- The plate carries the print surface of a desktop printer and moves to and fro with it at 100 mm/s.
- Datum: the centre of its top face; x across, y along the motion.
- On top: a self-adhesive film 209 × 205 × 0.5, which must lie flat. The printed area is 200 × 200.
- Below: four bushing holders on rods at x ±80, with M3 screw points at x ±65 and ±95, y −50 and 38. A belt anchor has M3 points at (20, 0) and (0, −45).
- An inductive probe must sense the plate. Its face is 1.7 mm above the plate when the nozzle touches the film. Its range is 8 mm on steel and about 3.2 on aluminium.
- Load: a 1 kg print. Sideways, the frame leaves 240 mm.
- Unheated, 15 to 30 °C. Needed: 6,000 a year.

The probe needs metal, and the motion wants little mass. At 3 mm this plate weighs 21 × 20.6 × 0.3 × 2.68 = 348 g in aluminium; steel would weigh about 1 kg.

The size is 210 × 206, half a millimetre more than the film on every side, with 2 mm corners.

Thickness is settled by sag and by the screws. A 1 kg load in the middle of the 160 mm span bends 3 mm plate by FL³/48EI = 0.026 mm, and 2 mm plate by 0.09. The film has to lie flat, so the ten M3 screws are countersunk from above. Their cones are 1.66 deep: 3 mm plate keeps 1.34 of straight hole, 2 mm plate would keep 0.34.

The outline and holes are cut by laser from flat sheet, with no tool to pay for. The countersinks follow in a jig.

The part in build123d (millimetres):

```python
"""Bed plate. The origin is the centre of its underside; the brief's datum, the centre of the top face, is at z = 3."""

from build123d import *

M3_CLEAR = 3.4
M3_CSK_D = 6.72
BASE_ROD_X = 80
BED_W = 210
BED_L = 206
BED_T = 3
BED_R = 2
HOLDER_Y = (-50, 38)
HOLDER_SCREWS = (-15, 15)
ANCHOR_SCREWS = ((20, 0), (0, -45))
BED_SCREWS = [(side * (BASE_ROD_X + x), y) for side in (-1, 1) for y in HOLDER_Y for x in HOLDER_SCREWS] + list(ANCHOR_SCREWS)

with BuildPart() as plate:
    with BuildSketch():
        RectangleRounded(BED_W, BED_L, BED_R)
    extrude(amount=BED_T)
    with Locations([(x, y, BED_T) for x, y in BED_SCREWS]):
        CounterSinkHole(M3_CLEAR / 2, M3_CSK_D / 2, counter_sink_angle=90)

result = plate.part
```
